- Seals a connector panel on top of a robot's forearm against splashes, to IP54.
- Datum: the axis of a conduit fitting in the panel; x runs to the rear.
- Panel: 4 mm aluminium, from x = -97 to 28.5, 86 wide, corners of 8 in front and 26 behind.
- It lies on a 4 mm steel bracket with an opening from x = -91 to 24.5, 64 wide, corners of 8 and 22. Leads and connector bodies fill the opening.
- Four M4 screws at (4, ±37.5) and (-88, ±37.5) draw the two together to a gap of 1 mm.
- The screws are 92 mm apart along the sides, and the panel must not bow between them.
- It is opened for service now and then. 400 a year.

Four screws on a 125 mm panel can't press evenly, so the seal has to be soft. Solid rubber would lift the panel between the screws. Closed-cell foam gives way there and still keeps water out at its cut edges.

I take 1.5 mm sheet. Squeezed to 1 mm it loses a third of its thickness, which leaves it something to give where panel or bracket isn't quite flat.

The outline is the panel's and the inside is the opening's, so the foam covers all the metal there is: 11 mm at the sides, 6 in front and 4 behind. The rear strip is the narrowest and lies more than 20 mm beyond the last screws, so I'd watch it in the spray test.

The 4.5 mm screw holes lie in the middle of the side strips, with 3.25 mm of foam on either side. A steel-rule die cuts outline, opening and holes in one stroke.

The model, in CadQuery:

```python
"""Panel gasket."""

import cadquery as cq


def both(*points):
    """Each point, and its twin across the middle plane."""
    return [(x, side * y) for x, y in points for side in (1, -1)]


CLEAR = {3: 3.4, 4: 4.5, 5: 5.5, 6: 6.6, 8: 9}
GASKET_T = 1.5
# xs, width, corners
PANEL = ((-97, 28.5), 86, (8, 26))
OPENING = ((-91, 24.5), 64, (8, 22))
PANEL_SCREWS = both((4, 37.5), (-88, 37.5))


def tablet(xs, width, corners):
    """An oblong whose front and rear corners have radii of their own."""
    return (
        cq.Workplane("XY")
        .center(sum(xs) / 2, 0)
        .rect(xs[1] - xs[0], width)
        .extrude(GASKET_T)
        .edges("|Z and <X")
        .fillet(corners[0])
        .edges("|Z and >X")
        .fillet(corners[1])
    )


gasket = (
    tablet(*PANEL)
    .cut(tablet(*OPENING))
    .faces(">Z")
    .workplane(origin=(0, 0, 0))
    .pushPoints(PANEL_SCREWS)
    .hole(CLEAR[4])
)

result = gasket
```
